This is the pressure housing of a door closer, screwed to the door through four 5 mm countersunk screws on 132 x 19 mm. Allow 160 mm of length and 65 mm out from the door.

Heights are from the door face, x from mid-length:
- Piston: 29 mm, axis along x at height 39.5. M30 x 1 plugs seat at x = ±56, their O-rings in 31 mm bores.
- Pinion: axis across the body at x = 0, height 19.5. Its M22 x 1 bearing housings seat 21.5 mm either side of centre, with 21 mm pilots and O-rings in 23 mm bores.
- Two needles: along x at height 17, 5.5 mm either side of centre. M8 x 0.75, O-ring bore 9 mm, 5 mm seat edge at x = 31. They must not unscrew beyond two turns from shut, where their 8.9 mm shoulders stand at x = 54.3.
- 3 mm ports to the cylinder: x = 33 on one needle (sweep), whose passage runs on past the seat into the pinion's bore; 43 and 28 on the other (latch).

Oil reaches 60 bar. Keep it light; we need 100,000 a year.

Light weight, 60 bar and 100,000 a year point to a pressure die casting in aluminium A380, with the bores and threads machined afterwards.

The cylinder wall is about 3 mm, falling to 2.0 mm round the plugs' O-ring seats. There 60 bar gives 6 x 15.5/2.0 = 46.5 MPa, well within the alloy. Below the cylinder a solid block would cast with thick, porous sections, so a pocket rises from the fixing face and leaves ribs round the cross bore and needle bores. It has 2 degrees of draft, the outside at least 0.7.

Feet 6 mm thick bring the length to 144 mm; the crown is 57 mm from the door.

The ports are drilled straight up from the fixing face, and each mouth is reamed to 3.9 mm for a 4 mm sealing ball. At each needle bore, two lugs 4 mm wide are staked inward after the needle is in, and they stop it at two turns.

The model, in CadQuery:

```python
"""Body. As staked over the needles."""

import math
import cadquery as cq

BLOCK_L, BLOCK_W, BLOCK_H = 114, 36, 57
CROWN_W, BEVEL_Z = 17, 47
BODY_L, FOOT_T, FOOT_TIP_W, FOOT_R = 144, 6, 27.5, 3
FIX_X, FIX_Y, FIX_D, FIX_SINK = 132, 19, 6, 9.5  # for 5 mm countersunk screws
DRAFT, CORE_DRAFT, WALL, STOCK = 0.7, 2, 3, 0.5
POCKET_H = 25.5
PINION_Z = 19.5
BORE_Z, BORE_D = 39.5, 29  # also the core of the plugs' threads
CROSS_D, BOSS_D, BOSS_Y = 21, 27, 21.5  # one bore, finished in one pass, centres both bearings
PLUG_X, PLUG_SPOT_D = 56, 34
NEEDLE_Y, NEEDLE_Z, NEEDLE_RIB, GALLERY_RIB = 5.5, 17, 12.5, 9
NEEDLE_BORE, NEEDLE_FLOOR_X, NEEDLE_TAP_X, SEAT_X = 9, 49.8, 43.7, 31  # the O-ring runs outside of thread and ports
NEEDLE_M = 8
NEEDLE_CORE = 7.2
GALLERY_D, SEAT_L, SWEEP_END_X, LATCH_END_X = 5, 4, 9.5, 25
PORTS = [(33, -NEEDLE_Y), (43, NEEDLE_Y), (28, NEEDLE_Y)]  # sweep in, latch in (never quite covered), latch out
PORT_D, PORT_TOP, PORT_POST_D, PORT_POST_Z = 3, 27, 8.5, 5
BALL_SEAT_D = 3.9
BALL_DRILL = 3.7
BALL_SEAT_Z = 9.7
STAKE_W, STAKE_LIP, STAKE_T, STAKE_DENT = 4, 0.6, 0.7, 0.3  # two lugs staked over each needle keep it in
MOUTH_X = BLOCK_L / 2 - 0.2
FINE = 1
RING_GROOVE = 2.15
LEAD_IN = 0.45
PLUG_M, PLUG_SEAL_D, PLUG_L = 30, 31, 7
HOUSING_M = 22
HOUSING_SEAL_D = 23
HOUSING_THREAD = 5.9
HOUSING_RUN_IN = 1.5


def tan(degrees):
    return math.tan(math.radians(degrees))


def turned(plane, origin, profile):
    """A solid turned about the plane's y axis, from corners (radius, y)."""
    return cq.Workplane(plane, origin=origin).polyline(profile).close().revolve(360, (0, 0, 0), (0, 1, 0))


def seated_bore(plane, z, face, spot_d, seal_d, thread_d, thread_l, bore_d):
    """A through bore with a thread, an O-ring seat and its 30 degree mouth at both ends."""
    end = [
        (bore_d / 2, face - thread_l),
        (thread_d / 2, face - thread_l),
        (thread_d / 2, face - RING_GROOVE),
        (seal_d / 2, face - RING_GROOVE),
        (seal_d / 2, face - LEAD_IN / tan(30)),
        (seal_d / 2 + LEAD_IN, face),
        (spot_d / 2, face),
        (spot_d / 2, face + 2),
        (0, face + 2),
    ]
    return turned(plane, (0, 0, z), end + [(r, -y) for r, y in end[::-1]])


def outline(corners):
    """A face through corners (x, y) or (x, y, radius)."""
    face = cq.Sketch().polygon([c[:2] for c in corners + corners[:1]])
    for x, y, *radius in corners:
        if radius:
            face = face.reset().vertices(cq.selectors.NearestToPointSelector((x, y, 0))).fillet(*radius)
    return face.reset()


def cut_rounded(body, tool, r):
    """Cut the tool out and round the edges where it breaks through the surface."""
    skins = [part.shells().val() for part in (body, tool)]

    def on_both(edge):
        middle = cq.Vertex.makeVertex(*edge.positionAt(0.5).toTuple())
        return all(skin.distance(middle) < 1e-3 for skin in skins)

    return body.cut(tool).edges().filter(on_both).fillet(r)


def make_body_outside():
    """The casting's outer form, with stock on the fixing face and the bosses."""
    y, base = BLOCK_W / 2, (0, 0, -STOCK)
    foot = (
        cq.Workplane("XY", origin=base)
        .placeSketch(outline([(BLOCK_L / 2 - 2, -y + 0.05), (BODY_L / 2, -FOOT_TIP_W / 2, FOOT_R), (BODY_L / 2, FOOT_TIP_W / 2, FOOT_R), (BLOCK_L / 2 - 2, y - 0.05)]))
        .extrude(FOOT_T + STOCK, taper=2 * DRAFT)
        .faces(">Z").edges("not <X").fillet(0.5)
    )
    boss = (
        cq.Workplane("ZX", origin=(0, y - 2, PINION_Z))
        .circle(BOSS_D / 2 + 0.2)
        .extrude(BOSS_Y + STOCK - y + 2, taper=3)
    )
    half = [(y, -STOCK), (y - (BEVEL_Z + STOCK) * tan(DRAFT), BEVEL_Z, 1), (CROWN_W / 2, BLOCK_H, 2)]
    body = (
        cq.Workplane("YZ", origin=(-BLOCK_L, 0, 0))
        .placeSketch(outline(half + [(-c[0], *c[1:]) for c in half[::-1]]))
        .extrude(2 * BLOCK_L)
        .intersect(cq.Workplane("XY", origin=base).rect(BLOCK_L, 2 * BLOCK_W).extrude(2 * BLOCK_H, taper=DRAFT))
        .edges().filter(lambda e: abs(e.Center().x) > BLOCK_L / 4 and e.Center().z > 0).fillet(0.6)
    )
    for angle in (0, 180):
        for part in (foot, boss):
            body = body.union(part.rotate((0, 0, 0), (0, 0, 1), angle))
    return body


def make_body_pocket():
    """The hollow in the fixing face that keeps the walls even"""
    def rib(across, z, half, r):
        """A section that hangs from the cylinder, round below and drafted."""
        top = half + (BORE_Z - z) * tan(CORE_DRAFT)
        return outline([(across - half, z, r), (across + half, z, r), (across + top, BORE_Z), (across - top, BORE_Z)])

    pocket = (
        cq.Workplane("XY", origin=(0, 0, -STOCK))
        .placeSketch(cq.Sketch().rect(BLOCK_L - 2 * WALL, BLOCK_W - 2 * WALL).vertices().fillet(3).reset())
        .extrude(POCKET_H + STOCK, taper=CORE_DRAFT)
        .cut(cq.Workplane("YZ", origin=(-BLOCK_L / 2, 0, BORE_Z)).circle(BLOCK_W / 2).extrude(BLOCK_L))
        .edges().filter(lambda e: e.BoundingBox().zmin > 0).fillet(0.8)
    )

    # round the cross bore
    cross = (
        cq.Workplane("XZ", origin=(0, BLOCK_W, 0))
        .placeSketch(rib(0, PINION_Z - BOSS_D / 2, BOSS_D / 2, BOSS_D / 2 - 1))
        .extrude(2 * BLOCK_W)
    )
    pocket = cut_rounded(pocket, cross, 0.6)

    # round the sweep gallery
    gallery = (
        cq.Workplane("YZ")
        .placeSketch(rib(-NEEDLE_Y, NEEDLE_Z - GALLERY_RIB / 2, GALLERY_RIB / 2, GALLERY_RIB / 2 - 1))
        .extrude(BLOCK_L / 2)
    )
    pocket = pocket.cut(gallery)

    # round both needles, with a drafted end
    end = cq.Plane(origin=(LATCH_END_X - 4, 0, 0), xDir=(0, 1, 0), normal=(1, 0, tan(CORE_DRAFT)))
    section = rib(0, NEEDLE_Z - NEEDLE_RIB / 2, NEEDLE_Y + NEEDLE_RIB / 2, NEEDLE_RIB / 2).moved(end.location)
    needles = cq.Solid.extrudeLinear(next(iter(section)), cq.Vector(BLOCK_L / 2, 0, 0))
    pocket = cut_rounded(pocket, cq.Workplane(obj=needles), 0.5)

    for x, y in PORTS:
        r = PORT_POST_D / 2
        pocket = pocket.cut(turned("XZ", (x, y, PORT_POST_Z), [(0, 0), (r, 0), (r + 12 * tan(CORE_DRAFT), 12), (0, 12)]))
    return pocket


def make_body_machined():
    body = (
        make_body_outside()
        .cut(make_body_pocket())
        .cut(cq.Workplane("XY").rect(2 * BODY_L, 2 * BLOCK_W).extrude(-2 * STOCK))
        .copyWorkplane(cq.Workplane("XY", origin=(0, 0, FOOT_T)))
        .rarray(FIX_X, FIX_Y, 2, 2)
        .cskHole(FIX_D, FIX_SINK, 90)
    )

    # cylinder and plug seat
    body = body.cut(seated_bore("ZX", BORE_Z, PLUG_X, PLUG_SPOT_D, PLUG_SEAL_D, PLUG_M, PLUG_L + 1.5 * FINE, BORE_D))
    # cross bore and housing seat
    body = body.cut(seated_bore("XY", PINION_Z, BOSS_Y, BOSS_D + 1, HOUSING_SEAL_D, HOUSING_M, HOUSING_THREAD + HOUSING_RUN_IN, CROSS_D))

    for y, end in ((-NEEDLE_Y, SWEEP_END_X), (NEEDLE_Y, LATCH_END_X)):
        drill_r = (GALLERY_D - 0.1) / 2
        core_x = SEAT_X + (NEEDLE_CORE - GALLERY_D) / 2 * tan(20)
        body = body.cut(turned("ZX", (0, y, NEEDLE_Z), [
            (0, end - drill_r * tan(20)),
            (drill_r, end),
            (drill_r, SEAT_X - SEAT_L),
            (GALLERY_D / 2, SEAT_X - SEAT_L),
            (GALLERY_D / 2, SEAT_X),
            (NEEDLE_CORE / 2, core_x),
            (NEEDLE_CORE / 2, NEEDLE_TAP_X),
            (NEEDLE_M / 2, NEEDLE_TAP_X),
            (NEEDLE_M / 2, NEEDLE_FLOOR_X),
            (NEEDLE_BORE / 2, NEEDLE_FLOOR_X),
            (NEEDLE_BORE / 2, MOUTH_X - LEAD_IN / tan(30)),
            (NEEDLE_BORE / 2 + LEAD_IN, MOUTH_X),
            (NEEDLE_BORE / 2 + LEAD_IN, BLOCK_L / 2),
            (0, BLOCK_L / 2),
        ]))

    for x, y in PORTS:
        body = body.cut(turned("XZ", (x, y, 0), [
            (0, 0),
            (BALL_SEAT_D / 2, 0),
            (BALL_SEAT_D / 2, BALL_SEAT_Z),
            (BALL_DRILL / 2, BALL_SEAT_Z),
            (BALL_DRILL / 2, BALL_SEAT_Z + 0.6),
            (PORT_D / 2, BALL_SEAT_Z + 0.6 + (BALL_DRILL - PORT_D) / 2 * tan(20)),
            (PORT_D / 2, PORT_TOP),
            (0, PORT_TOP + PORT_D / 2 * tan(20)),
        ]))
    return body


stakes = cq.Workplane("YZ", origin=(MOUTH_X - STAKE_DENT, 0, NEEDLE_Z)).placeSketch(
    cq.Sketch().rarray(2 * NEEDLE_Y, NEEDLE_BORE - 2 * STAKE_LIP + 2, 2, 2).rect(STAKE_W, 2).reset()
)

result = make_body_machined().union(stakes.extrude(-STAKE_T)).cut(stakes.extrude(1))
```
